This post holds the left ends of two guide rods and the end stop of a sliding carriage.

Heights are from the top of the steel beam it is welded to, depths from the beam's front face, and lengths from the post's carriage-side face. The beam is 20 mm deep. Two rods of 12 mm g6 lie at heights of 24 and 62 mm, both 12.5 mm deep. They are pushed in from the carriage side, reach 9 mm into the post, and must be locked against turning and sliding; a key can reach them from behind. The stop screws in midway between them, at 43 mm, with an M6 stud 11 mm long.

The carriage can push the stop with 140 N. The lower rod's end can press up or down with about 125 N. A 10 mm block braces the foot on the carriage side. The rods must line up with two other posts 852 and 920 mm away, after welding. 40 a year.

Three holes in line and a weld at the foot suit a plain plate, so the post is laser-cut from 12 mm S235. The thickness takes the 11 mm stud and the 9 mm of rod. At 25 mm wide it leaves 6.5 mm of steel on each side of a rod, and its top ends 3 mm above the upper one.

Welding would pull finished holes out of line, so the rod holes are reamed with the other posts once the frame is welded. Each has a 0.4 mm lead-in on the carriage side, where the rod enters. M5 set screws from behind lock the rods, and an M6 thread goes right through for the stop.

The stop's push bends the post by 140 N x 43 mm = 6 N m, or 10 MPa at its foot. Strength decides nothing here; the rods and threads set the sizes.

The model, in CadQuery:

```python
"""Left post. The origin is on the lower rod's axis, 24 mm above the beam, in the face away from the carriage; x points to the back, y up and z toward the carriage."""

import cadquery as cq

BOARD_H = 600
BOARD_Z = 338
BOARD_TOP = BOARD_Z + BOARD_H / 2
BEAM_H = 25
BEAM_TOP = BOARD_TOP + BEAM_H
ROD_D = 12
ROD_Z = 687
ROD_SPAN = 38
POST_W = 25
POST_T = 12
POST_CROWN = 9
LEAD_IN = 0.4

half, foot, top = POST_W / 2, BEAM_TOP - ROD_Z, ROD_SPAN + POST_CROWN
rods, studs = [0, ROD_SPAN], [ROD_SPAN / 2]

post = (
    cq.Workplane("XY")
    .polyline([(-half, foot), (half, foot), (half, top - 5), (half - 7, top), (-half, top)])
    .close()
    .extrude(POST_T)
    .edges("|Z and (not <Y)")
    .fillet(1)
)
post = (
    post.faces(">Z")
    .workplane(origin=(0, 0, POST_T))
    .pushPoints([(0, y) for y in rods])
    .cskHole(ROD_D, ROD_D + 2 * LEAD_IN, 90)
)
post = (
    post.faces(">Z")
    .workplane(origin=(0, 0, POST_T))
    .pushPoints([(0, y) for y in studs])
    .hole(6)
)

# set screws from behind
set_screws = (
    cq.Workplane("YZ", origin=(0, 0, POST_T / 2))
    .pushPoints([(y, 0) for y in rods])
    .circle(5 / 2)
    .extrude(POST_W)
)

result = post.cut(set_screws)
```
